One servo has to move both fingers of a small gripper. This crank sits on the servo's horn, swings the left finger and drives an equal crank the opposite way, 1:1, on an axis 27 away. You settle the tooth form for both.

Heights are from the palm's front, z = 0. The horn's face is at z = 3.6. It has two arms, 20 x 6.8 overall, with 2 mm screws 4.5 from the axis, in line with the lever; their heads go on the front. The screw that holds the horn on the servo is in the middle: its head is 4 across and stands up to z = 4.2, and a driver must reach it from the front. The finger's pin is 31 from the axis: a 4 mm sleeve, with the finger's face at z = 1 and a bolt head at z = 6.8.

The lever swings from 5.6° to 85° outward from straight ahead. A parallel link with bosses 8 across comes within 10.4 of the lever's centre line. Stall torque is 0.18 N m, half of it for the other crank.

Indoors, 100 a year.

Gear and lever are one piece, so nothing can slip between them. It is printed solid in PLA, flat, with the horn's seat up.

Two equal gears 27 apart have a 27 mm pitch circle: 24 teeth of module 1.125. Teeth this coarse print well, and the load is only 0.09 / 0.0135 = 6.7 N at stall. The swing is 79°, so twelve teeth over half of the rim are enough. The rest of the disc stays plain. Each gear's teeth are 0.15 thinner than half the pitch, so the pair has a backlash of 0.3, which allows for printing error.

The gear is 4 thick, from z = 2.6 to 6.6. The horn lies 1 mm deep in it, so the slot carries torque along with the two screws.

At the pin an eye 9 across reaches down to z = 1.2. With the finger at 1 and the bolt head at 6.8, the crank has 0.2 of play on each side. The eye's 4.5 radius keeps clear of the neighbouring link. The hole is reamed to 4.03 for the 4 mm sleeve.

CAD program (build123d, mm):

```python
"""Driving crank."""

from math import acos, cos, degrees, radians, sin, tan
from types import SimpleNamespace
from build123d import *

STANDARD = SimpleNamespace(length=40.7, width=19.7, ears=54, ear=2.4, pitch=49.5, rows=(-5, 5), hole=4.4, up=10, down=26.7, nose=10.1,
                           collar=13, collar_top=12.4, idler=10, spline=5.9, spline_top=16.2, teeth=25, screw=3, wire=1.3,
                           hub=9, face=20, web=1.8, horn=20, horn_t=2.5, horn_holes=7, horn_pilot=2)
MICRO = SimpleNamespace(length=22.2, width=11.8, ears=32.2, ear=2.4, pitch=27.8, rows=(0,), hole=2.2, up=6.8, down=15.9, nose=5.9,
                        collar=11.4, collar_top=10.8, idler=5.6, spline=4.8, spline_top=13.8, teeth=21, screw=2, wire=1.1,
                        hub=6.8, face=15.6, web=0.8, horn=20, horn_t=2, horn_holes=4.5, horn_pilot=1.5)
for servo in (STANDARD, MICRO):
    servo.mid = servo.nose - servo.length / 2  # middle of the case, from the output
    servo.ear_holes = [(servo.mid + end * servo.pitch / 2, y) for end in (-1, 1) for y in servo.rows]
    servo.seat = servo.face - servo.ear  # from the ears' top to the horn's face
    servo.lead_z = 4 - servo.down
HORN_LET_IN = 1  # a micro horn lies so deep in the piece that it drives
FIT = 0.3  # between printed pieces that slide
RECESS_DRAFT = 35  # leads the horn in
CLEAR_MICRO = 2.3  # for 2 mm screws
DRIVER_HOLE = 4.6
M3_SLEEVE = 4
PIVOT_PLAY = 0.03
M3_RUN = M3_SLEEVE + PIVOT_PLAY
PALM_T = 5
MODULE, TEETH, TEETH_CUT, PRESSURE_ANGLE, BACKLASH = 1.125, 24, 12, 20, 0.15
GEAR_Y, GEAR_Z, GEAR_T = MODULE * TEETH / 2, 2.6, 4
FIRST_TOOTH = 30  # from the driving crank's lever
LINK_L = 31
LEVER_W = 8
EYE_D = 9
END_PLAY = 0.2  # on each side of a pivot
SHANK_T = 7
FINGER_Z = -(PALM_T + SHANK_T) / 2
BOTTOM = (Align.CENTER, Align.CENTER, Align.MIN)
TOP = (Align.CENTER, Align.CENTER, Align.MAX)


def polar(radius, angle):
    return Vector(radius * cos(radians(angle)), radius * sin(radians(angle)))


def pivot_hole(d, low, high):
    """A pivot's hole along z with a lead-in at both ends."""
    with BuildPart() as hole:
        with BuildSketch(Plane.XZ):
            Polygon((0, low), (d / 2 + FIT, low), (d / 2, low + FIT), (d / 2, high - FIT), (d / 2 + FIT, high), (0, high), align=None)
        revolve(axis=Axis.Z)
    return hole.part


def horn_seat(through):
    """What a piece leaves free for a micro horn, its two screws and the driver: z = 0 is the piece's face, +z goes into it."""
    with BuildPart() as room:
        with BuildSketch(Plane.XY.offset(HORN_LET_IN)):
            SlotOverall(MICRO.horn + FIT, MICRO.hub + FIT)
        extrude(amount=-HORN_LET_IN, taper=-RECESS_DRAFT)
        Cylinder(DRIVER_HOLE / 2, through, align=BOTTOM)
        with GridLocations(2 * MICRO.horn_holes, 0, 2, 1):
            Cylinder(CLEAR_MICRO / 2, through, align=BOTTOM)
    return room.part


FINGER_FRONT, GEAR_FACE = FINGER_Z + SHANK_T, GEAR_Z + GEAR_T


def crank_blank(first_tooth, way):
    """Disc, involute teeth over half of the rim, and the lever along x; z as on the palm."""
    base_r, root_r, tip_r = GEAR_Y * cos(radians(PRESSURE_ANGLE)), GEAR_Y - 1.25 * MODULE, GEAR_Y + MODULE
    involute = lambda r: degrees(tan(acos(base_r / r)) - acos(base_r / r))
    half = lambda r: 90 / TEETH - degrees(BACKLASH / 2 / GEAR_Y) + involute(GEAR_Y) - involute(r)
    radii = [base_r + (tip_r - base_r) * k / 4 for k in range(5)]
    with BuildSketch() as tooth:
        with BuildLine():
            for side in (-1, 1):
                Spline(*[polar(r, side * half(r)) for r in radii])
            Line(polar(tip_r, -half(tip_r)), polar(tip_r, half(tip_r)))
            Polyline(polar(base_r, -half(base_r)), polar(root_r - 0.5, -half(base_r) - 1), polar(root_r - 0.5, half(base_r) + 1), polar(base_r, half(base_r)))
        make_face()
    with BuildPart() as crank:
        with BuildSketch(Plane.XY.offset(GEAR_Z)):
            Circle(root_r)
            with PolarLocations(0, TEETH_CUT, way * first_tooth, way * TEETH_CUT * 360 / TEETH):
                add(tooth.sketch)
            with Locations((LINK_L / 2, 0)):
                Rectangle(LINK_L, LEVER_W)
        extrude(amount=GEAR_T)
        with Locations((LINK_L, 0, GEAR_FACE)):
            Cylinder(EYE_D / 2, GEAR_FACE - FINGER_FRONT - END_PLAY, align=TOP)
        with Locations((LINK_L, 0)):
            add(pivot_hole(M3_RUN, FINGER_FRONT + END_PLAY, GEAR_FACE), mode=Mode.SUBTRACT)
    return crank.part


with BuildPart() as crank:
    add(crank_blank(FIRST_TOOTH, -1))
    with Locations((0, 0, GEAR_Z)):
        add(horn_seat(GEAR_T), mode=Mode.SUBTRACT)

result = crank.part
```
